This is the drive-end length of one side of a slat-chain conveyor's frame.

- Datum: drive shaft axis, x along the chain, y up.
- The 30 mm shaft passes through. Its bearing bolts on with four M10 on a 70 mm square. One flat blank should serve either hand, and the other hand takes a gearbox on a 60 mm square.
- The next length starts at x = 440.25, joined by M6 screws at x = 418, y = -48, -12 and 24.
- M8 screws at (65, -75), (128, 5) and (282, 5); a 20 mm bush at (205, 5).
- The slats' undersides pass at y = 63 on a 2.9 mm wear strip. Below, a strip 19.8 mm high carries the return run at y = -67.
- Slats 82.6 mm wide turn round the shaft at 67 mm radius. The frame is 100 mm wide outside.
- Chain pull 580 N, shared by two sides.
- 60 a year.

Both chain runs need a ledge, so the frame side is a channel. Its web is 150 mm high, from y = -90 to 60. Two 22 mm flanges turn inward, the upper one for the wear strip and the lower one for the return strip. It is 3.04 mm 304 sheet, laser-cut and folded, 509.5 mm long with a 0.5 mm gap at the joint.

At the shaft the slats swing through the upper flange's height. This flange, with 7 mm of web behind it, is therefore cut away up to x = 75. The lower flange is cut alike, though the slats do not need it: they pass 20 mm above it.

The shaft has a 36 mm hole. Round it are four slots, 11 mm wide, that reach from the 60 mm to the 70 mm bolt square. The same blank thus takes bearing or gearbox, and the way it is folded makes the hand. M8 screws get 9 mm holes and M6 screws 6.6 mm. The bush's 20 mm seat is reamed.

The part in FreeCAD (millimetres):

```python
"""Rear drive channel."""

import FreeCAD as App
import Part
from FreeCAD import Vector

PLATE = 3.04
CLEAR = {6: 6.6, 8: 9, 10: 11}
SIDES = (-1, 1)


def corners(x, y, z=0):
    return [Vector(a * x, b * y, z) for a in SIDES for b in SIDES]


COLLAR = 30
BOX_SCREWS = corners(30, 30)
BEARING_SCREWS = corners(35, 35)
OUTFEED_LENGTH = 2260
OUTFEED_ENDS = (-70, 440, 1630, OUTFEED_LENGTH + 70)  # the frame is spliced twice
CHANNEL, CHANNEL_FLANGE, WHEEL_ROOM = (-90, 60), 22, 75
SPLICE_Y = -12
SPLICE_SCREWS = [Vector(-22, SPLICE_Y + row * 36, 0) for row in (-1, 0, 1)]
OUTFEED_LEG_X = 65
LEG_BOLT_Y = -75
CARRIER_Y = 5
SLIDE_RODS = (128, 282)
LEAD_X = 205
ROD = 16

low, high = CHANNEL
start, end = OUTFEED_ENDS[0] + 0.25, OUTFEED_ENDS[1] - 0.25


def holes(d, spots):
    return [Part.makeCylinder(d / 2, PLATE, spot) for spot in spots]


def trough(inset, r):
    """A bar along the channel, set in from its outside, with its two lower long edges rounded."""
    bar = Part.makeBox(end - start, high - low - 2 * inset, CHANNEL_FLANGE - inset,
                       Vector(start, low + inset, inset))
    edges = [e for e in bar.Edges
             if e.BoundBox.XLength > 1 and abs(e.CenterOfMass.z - inset) < 1e-6]
    return bar.makeFillet(r, edges)


def slot(near, far, d):
    """A slot through the web, with its end arcs centred on near and far."""
    way = (far - near).normalize() * (d / 2)
    side = Vector(-way.y, way.x, 0)
    curves = [
        Part.LineSegment(near - side, far - side),
        Part.Arc(far - side, far + way, far + side),
        Part.LineSegment(far + side, near + side),
        Part.Arc(near + side, near - way, near - side),
    ]
    wire = Part.Wire([curve.toShape() for curve in curves])
    return Part.Face(wire).extrude(Vector(0, 0, PLATE))


def drive_seat():
    """The shaft's hole, and four slots that take the bolts of either the worm box or the flange bearing."""
    slots = [slot(near, far, CLEAR[10]) for near, far in zip(BOX_SCREWS, BEARING_SCREWS)]
    return holes(COLLAR + 6, [Vector(0, 0, 0)]) + slots


def make_rear_drive_channel():
    """One length of the rear frame: the web lies at z = 0, the flanges turn toward +z and stop short of the wheels."""
    # inside radii are one gauge
    channel = trough(0, 2 * PLATE).cut(trough(PLATE, PLATE))
    room = 2 * PLATE + 1
    for y in (high - room, low):
        channel = channel.cut(Part.makeBox(2 * WHEEL_ROOM, room, CHANNEL_FLANGE, Vector(-WHEEL_ROOM, y, 0)))

    tools = drive_seat()
    tools += holes(CLEAR[6], [spot + Vector(OUTFEED_ENDS[1], 0, 0) for spot in SPLICE_SCREWS])
    tools += holes(CLEAR[8], [Vector(OUTFEED_LEG_X, LEG_BOLT_Y, 0)])
    tools += holes(CLEAR[8], [Vector(x, CARRIER_Y, 0) for x in SLIDE_RODS])
    tools += holes(ROD + 4, [Vector(LEAD_X, CARRIER_Y, 0)])
    for tool in tools:
        channel = channel.cut(tool)
    return channel.removeSplitter()


result = make_rear_drive_channel()
Part.show(result)
```
